A toy robot's head nods, tilts and turns on this post, which stands fixed in the body. Measured from the joint's centre, the head offers a spherical seat of 9.04 mm with a rubber ring of 8.5 x 2 mm round its middle, and two conical stops of 23° half angle: one opens downward for a 5 mm stem, the other, 4.1 to 5.5 mm above the centre, opens upward for a 3 mm one, and both must touch when the head has nodded 23°; the body has a 5.02 mm hole from 8.4 to 10.1 mm below the centre, over a pocket 7.1 mm wide and 1.65 mm high that must keep the post from turning. Children pull the head, whose middle is 22.6 mm above the joint, any way with 90 N and twist it with 0.45 N m for ten seconds; 100,000 a year.

The sideways pull rules out plastics. Where it enters the body, the 5 mm stem has a section modulus of 12.3 mm³, so a nod forced with 0.45 N m gives 37 MPa. That is about the limit of ABS but well within glass-filled nylon. Pulled straight, 90 N adds 4.6 MPa; pulled sideways, it gives 90 x 31.9 / 12.3 = 233 MPa, and moist glass-filled nylon bears about 110 MPa. So the post is of steel with a yield point of at least 350 MPa, turned, milled square at the foot and nickel-plated against rust. It weighs 7.7 g.

The body's pocket can't hold the foot against that pull alone. With 2.9 N m the foot would press up on one side and down on the other, about 5 mm apart, with 574 N, and that would bend the pocket's ABS floor, 1.2 mm thick, with 574 x 7.1 / 12 / (7 x 1.2² / 6) = 202 MPa. So the 5 mm stem runs on through that floor, to 20 mm below the foot, and ends in a second close hole in the body. With 21 mm between the two holes, the lower one gets 90 x 31.9 / 21 = 137 N and the upper one 137 + 90 = 227 N, which presses on its ABS with 227 / (5 x 1.7) = 27 MPa; that it can bear. The body's designer is asked for this second hole, 5.02 mm wide, from 28.7 to 31.7 mm below the joint's centre, and for a loose one of 5.4 mm through the pocket's floor, so that the thin floor gets no side load. The body and the head's two stops must be proved with the sideways pull.

The ball is 9 mm, a close fit in its seat, since the ring supplies the friction. A 3 mm tail rises 6.8 mm above the centre and meets the upper stop as the stem meets the lower one, so the two share the load of a forced nod.

The foot is a 7 mm square, 1.6 mm thick: it cannot turn in its pocket or pull through the hole.

The model, in CadQuery:

```python
"""Neck post, of steel. From the ball's centre; the square foot is keyed under the torso's neck trough."""

import cadquery as cq

WALL = 1.6
PIN_DRAFT = 0.6
HEAD_Z = 65.4  # over the hips
NECK_BALL, NECK_BALL_Z = 9, -22.6
NECK_TROUGH = [(-2, 34.5), (12.5, 33.8), (18, 29.6)]
STEM_D = 5
NECK_FOOT, NECK_FOOT_T = 7, 1.6  # square
NECK_FOOT_TOP = NECK_TROUGH[0][1] - WALL - 0.2
STEM_BELOW = 20  # the stem runs on so far below the foot, into a second hole in the torso
NECK_TAIL_D, NECK_TAIL_H = 3, 6.8  # on top of the ball: it shares the load on the nod's stop with the stem

foot_top = NECK_FOOT_TOP - HEAD_Z - NECK_BALL_Z
bottom = foot_top - NECK_FOOT_T

tail = cq.Workplane("XY").circle(NECK_TAIL_D / 2).extrude(NECK_TAIL_H).faces(">Z").chamfer(0.2)
stem = cq.Workplane("XY").circle(STEM_D / 2).extrude(bottom - STEM_BELOW)
foot = (
    cq.Workplane("XZ")
    .center(0, foot_top - NECK_FOOT_T / 2)
    .rect(NECK_FOOT, NECK_FOOT_T)
    .extrude(NECK_FOOT / 2, both=True, taper=PIN_DRAFT)  # tapered like its moulded pocket
)

result = cq.Workplane("XY").sphere(NECK_BALL / 2).union(tail).union(stem).union(foot)
```
